A robot on two sprung wheels would lean over without a link between them. This part is that link. It pivots about a level axis across the robot, in two split plain bearings 30 mm wide, centred 64 mm to each side of the middle. Its ends work in slots of the two wheel carriers, 112 mm behind the pivot axis. The slots start 120 mm from the middle, are 15.5 mm deep, and take plain sleeves of 10 mm outside diameter. Each end moves 10 mm up and 15 mm down. When one rises by 1 mm and the other falls by 1 mm, each must be pushed back with at least 15 N; moving together, they must be free. A battery fills the middle out to 85 mm each side. The part must never take a set. 1,000 a year.

One round rod does it all: the middle twists, and two arms act as levers. At 8 mm diameter the twist alone gives 27 N/mm at each end. Bending of the arms and the offset ends bring that down to about 18, above the 15 asked. A 7 mm rod would give (7/8)⁴ of it, 11.

At full opposite travel each end is 12.5 mm from the mean, so it carries 225 N. That is 25 N m at the root of the arm, or 500 MPa in bending. Soft rod would take a set, so I use 42CrMo4, bent soft, then hardened and tempered to 42 HRC and phosphated.

The arms stand 94 mm from the middle, clear of the battery, and the ends turn outwards to 134 mm. All four bends have a 16 mm radius. The inner two start 1 mm inside the bearings' outer faces, which stops the bar from wandering sideways.

The model, in CadQuery:

```python
"""Anti-roll bar. It turns about x, and its arms point to +y."""

import cadquery as cq

LEAD_IN = 0.5
ROLL_BAR_D = 8
ROLL_BAR_BEND = 16
ROLL_ARM_X, ROLL_ARM_L, ROLL_TIP_X = 94, 112, 134


path = (
    cq.Workplane("XY")
    .moveTo(-ROLL_TIP_X, ROLL_ARM_L)
    .lineTo(-ROLL_ARM_X - ROLL_BAR_BEND, ROLL_ARM_L)
    .tangentArcPoint((-ROLL_ARM_X, ROLL_ARM_L - ROLL_BAR_BEND), relative=False)
    .lineTo(-ROLL_ARM_X, ROLL_BAR_BEND)
    .tangentArcPoint((-ROLL_ARM_X + ROLL_BAR_BEND, 0), relative=False)
    .lineTo(ROLL_ARM_X - ROLL_BAR_BEND, 0)
    .tangentArcPoint((ROLL_ARM_X, ROLL_BAR_BEND), relative=False)
    .lineTo(ROLL_ARM_X, ROLL_ARM_L - ROLL_BAR_BEND)
    .tangentArcPoint((ROLL_ARM_X + ROLL_BAR_BEND, ROLL_ARM_L), relative=False)
    .lineTo(ROLL_TIP_X, ROLL_ARM_L)
    .wire()
)

bar = (
    cq.Workplane("YZ", origin=(-ROLL_TIP_X, ROLL_ARM_L, 0))
    .circle(ROLL_BAR_D / 2)
    .sweep(path)
    .faces("<X or >X")
    .edges()
    .chamfer(LEAD_IN)
)

result = bar
```
